The large pulley of a belt stage, between a motor and the reducer of an exoskeleton's joint. Heights start at the bearing face that the pulley rests on.

- Belt: HTD 5M, 9 mm wide, running from 2.4 to 11.4. The motor's pulley has 20 teeth, 110 mm away, and guides only the belt edge nearer the bearing.
- Reduction in this stage: 1.3.
- Shaft: 15 mm, ending at 12.0, with a parallel key 3 mm wide and 8 long centred at 6.0. A flat 0.7 mm deep, 90° round from the key, runs from 3.0 to the end.
- Bearing: 15 × 24 × 5; only its inner ring may be touched. A fixed lip with a 21 mm bore surrounds it up to 1.0.
- A sensor hangs above, its face at 13.1.
- Torque 2.34 N m at peak, up to 3,080 rpm, dry.
- 240 needed a year.

A ratio of 1.3 against 20 teeth gives 26 teeth, 40.2 mm over the tips. The blank is turned from 7075 and the teeth are milled, which suits a small lot.

A nose 17.6 mm across passes through the 21 mm lip and rests on the inner ring alone. The teeth start at 1.6, clear of the fixed lip by 0.6 mm. The other pulley guides the belt's near edge, so this one has a single 1 mm flange on the far side. It ends at 12.6, half a millimetre under the sensor.

The key carries the torque: 2.34 N m at 7.5 mm radius is 312 N. An M3 set screw on the shaft's flat only stops the pulley from creeping along. Its hole enters at the bottom of a tooth groove, and the screw ends about 3 mm below it, clear of the belt.

The model, in CadQuery:

```python
"""Input pulley. Its flange is on the other side from the motor pulley's, and its nose bears on the inner ring.

The bearing face that it rests on, the brief's zero, is at z = 50.5 here.
"""

import math
import cadquery as cq

COVER_TOP = 71
FIT = 0.04
INPUT_BEARING, INPUT_BEARING_Z = (15, 24, 5), 40.5  # 6802
BELT_PITCH = 5
BELT_W = 9
BELT_LOW = 52.9
PITCH_LINE = 0.57
GROOVE_R = 1.6
GROOVE_DEPTH = 2.2
INPUT_TEETH = 26
PULLEY_FLANGE = 1
INPUT_TEETH_Z = (BELT_LOW - 0.8, BELT_LOW + BELT_W + 0.2)
PULLEY_NOSE_D = 17.6
SET_SCREW_Z = BELT_LOW + BELT_W / 2
INPUT_KEY = (3, 1.8, 1.4)
TIP_R = 0.4
MOTOR_D = 75
LEAD_IN = 0.4


def boss(d, low, top):
    """A cylinder on the pulley's axis."""
    return cq.Workplane("XY", origin=(0, 0, low)).circle(d / 2).extrude(top - low)


def near(a, b):
    return abs(a - b) < 0.01


def pulley_d(teeth):
    return teeth * BELT_PITCH / math.pi - 2 * PITCH_LINE


def toothed_rim(teeth, low, top):
    """The belt's grooves cut in a disc, with their tips rounded."""
    radius = pulley_d(teeth) / 2
    centre = radius - GROOVE_DEPTH + GROOVE_R
    grooves = (
        cq.Workplane("XY", origin=(0, 0, low))
        .polarArray(centre + 1, 90, 360, teeth)
        .slot2D(2 + 2 * GROOVE_R, 2 * GROOVE_R)
        .extrude(top - low)
    )

    def is_tip(edge):
        c = edge.Center()
        return near(math.hypot(c.x, c.y), radius) and not near(c.y, 0)

    return boss(2 * radius, low, top).cut(grooves).edges("|Z").filter(is_tip).fillet(TIP_R)


low, flange = INPUT_TEETH_Z
nose = INPUT_BEARING_Z + 2 * INPUT_BEARING[2]
bore_d = INPUT_BEARING[0] + FIT / 2

pulley = (
    toothed_rim(INPUT_TEETH, low, flange)
    .union(boss(PULLEY_NOSE_D, nose, low))
    .union(boss(pulley_d(INPUT_TEETH) + 4, flange, flange + PULLEY_FLANGE))
)

# The bore, with the chamfer at its mouth
pulley = pulley.cut(boss(bore_d, nose, COVER_TOP))
pulley = pulley.faces("<Z").edges(cq.selectors.RadiusNthSelector(0)).chamfer(LEAD_IN)

keyway = cq.Workplane("XY", origin=(0, 0, nose)).box(
    bore_d / 2 + INPUT_KEY[2], INPUT_KEY[0], COVER_TOP - nose, centered=(False, True, False)
)
set_screw = cq.Workplane("XZ", origin=(0, 0, SET_SCREW_Z)).circle(3 / 2).extrude(-MOTOR_D)

result = pulley.cut(keyway).cut(set_screw)
```
